An outdoor steel meter box needs its underside closed. Measure back from the cover's front face, up from the walls' lower edge and out from the middle.
- Side walls: inner faces 106.4 mm out, but 103.6 in the front 15, from where they slope out to 106.4 at 19.8 back. Each has two contact spots, 6 across and 0.3 proud, 29 and 74 back and 10 up.
- Back wall: 118.4 back. Cover's inner face: 1.6 back. A latch rivet's tail, 5.8 across, stands 1.2 behind it, 9 up and 30.5 out to the right as seen from the front.
- A latch plate, 28 wide and 1.6 thick, lies beneath the middle, flush with the walls' lower edge. It passes on a 150 N forward pull.
- Installers choose the conduit on site: up to two, each 1 to 2-1/2 inch (openings 35, 44, 51, 63 and 75). Bushings are up to 82 across.
- The same fittings may enter the sides 65 up and the back 62 up.
- Water that gets in must run out, without upkeep.
- 20,000 a year.

Two conduits of unknown size and free drainage shape this tray. It is 1.6 galvanised sheet from a progressive die, with the long lips folded on a brake, then spot welded in and powder coated.

Each conduit has five concentric knockouts, centred 70 back and 55 out, which leaves 35 between the largest. Every ring hangs on one cranked tie 3 wide and is set in or out by turns, 1.2 from its neighbour, so one size can be struck out alone. A single 22 knockout sits in the middle.

The floor lies 1.6 up, to make room for the latch plate. Side flanges 17 high cover the contact spots. The back lip is 15 high: its top, at 16.6, stays 4.4 below an 82 fitting in the back wall (62 - 41 = 21).

The lips end 101 out, and the side flanges run only from 22 to 112 back. The corners therefore stay open, by 2.6 in front and 5.4 behind, and drain the box.

The model, in build123d:

```python
"""Bottom. X runs back from the cover's front face; Z runs up from the floor's underside, 1.6 above the walls' lower edge."""

from math import cos, radians, sin
from build123d import *

WIDTH = 216
DEPTH = 120
T, BEND = 1.6, 1.6
CORNER = T + BEND
BACK_X = DEPTH - T
TRAY_X, TRAY_H, TRAY_LIP, TRAY_LIP_H, TRAY_FLANGE = 3.4, 17, 202, 15, (22, 112)
WELD_DENT = 0.3
TRAY_D, TRAY_W = BACK_X - TRAY_X, WIDTH - 2 * (T + WELD_DENT)
KNOCKOUTS = [(75, 3, 90), (63, 3, 210), (51, 3, 30), (44, 2, 100), (35, 2, 235)]  # the die cranks one tie a ring; the other nibs are sheared and wedged
TIE_W, TIE_ANGLE, TIE_BEND, KO_SLIT = 3, 28, 1.3, 0.03  # the powder coat closes the slit
TIE_L = (2 * TIE_BEND + T) * sin(radians(TIE_ANGLE)) + T * cos(radians(TIE_ANGLE))
KO_SINK = (2 * TIE_BEND + T) * (1 - cos(radians(TIE_ANGLE))) + T * sin(radians(TIE_ANGLE))
TRAY_KO = [((70, -55), KNOCKOUTS), ((70, 55), KNOCKOUTS), ((98, 0), [(22, 2, 90)])]
FOLD = (90, BEND)
TIE_RUNS = [[(way * TIE_ANGLE, TIE_BEND), T, (-way * TIE_ANGLE, TIE_BEND)] for way in (1, -1)]


def strip(run, t, start, heading=0):
    """The section of a strip whose middle line follows a run."""
    with BuildSketch() as section:
        with BuildLine():
            at, way = Vector(start), Vector(1, 0).rotate(Axis.Z, heading)
            for step in run:
                edge = JernArc(at, way, step[1] + t / 2, step[0]) if isinstance(step, tuple) else Line(at, at + way * step)
                at, way = edge @ 1, edge % 1
        trace(line_width=t)
    return section.sketch


def both_ways(run, t):
    """A section that runs to the right and to the left from the origin, its underside on the X axis."""
    with BuildSketch() as section:
        add(strip(run, t, (0, t / 2)))
        add(strip([(-s[0], s[1]) if isinstance(s, tuple) else s for s in run], t, (0, t / 2), 180))
    return section.sketch


def u_run(width, height):
    """Half a U of enclosure sheet, by its outside sizes."""
    return [width / 2 - CORNER, FOLD, height - CORNER]


def slug(d, nibs, slit=0):
    """What is knocked out for one size of conduit; its tie lies on the X axis."""
    with BuildSketch() as disc:
        Circle(d / 2 - slit)
        with PolarLocations(d / 2, nibs):
            Polygon((-TIE_L / 2, -TIE_W / 2), (TIE_L / 2, -TIE_W), (TIE_L / 2, TIE_W), (-TIE_L / 2, TIE_W / 2), align=None, mode=Mode.SUBTRACT)
    return disc.sketch


def knockout(place, sizes=KNOCKOUTS):
    """Each ring is lanced all round but for a cranked tie, which sets it in and out by turns. The place is on the outer face, Z inward."""
    for i, (d, nibs, angle) in enumerate(sizes):
        at, level = place * Rot(Z=angle), 0 if i % 2 else KO_SINK
        with BuildSketch(at, mode=Mode.PRIVATE) as opening:
            add(slug(d, nibs))
            with Locations((d / 2, 0)):
                Rectangle(TIE_L, TIE_W)
        extrude(opening.sketch, T + KO_SINK, dir=Plane(at).z_dir, mode=Mode.SUBTRACT)
        extrude(at * Pos(Z=level) * slug(d, nibs, KO_SLIT), T, dir=Plane(at).z_dir)
        tie = strip(TIE_RUNS[i % 2][::-1], T, ((d - TIE_L) / 2, level + T / 2))
        extrude(at * Pos(0, -TIE_W / 2) * Rot(X=90) * tie, TIE_W, dir=Plane(at).y_dir)


with BuildPart() as tray:
    with BuildSketch(Plane.XZ), Locations((TRAY_X + TRAY_D / 2, 0)):
        add(both_ways(u_run(TRAY_D, TRAY_LIP_H), T))
    extrude(amount=TRAY_LIP / 2, both=True)
    with BuildSketch(Plane.YZ.offset(TRAY_FLANGE[0])):
        add(both_ways(u_run(TRAY_W, TRAY_H), T))
    extrude(amount=TRAY_FLANGE[1] - TRAY_FLANGE[0])
    for at, sizes in TRAY_KO:
        knockout(Pos(at), sizes)

result = tray.part
```
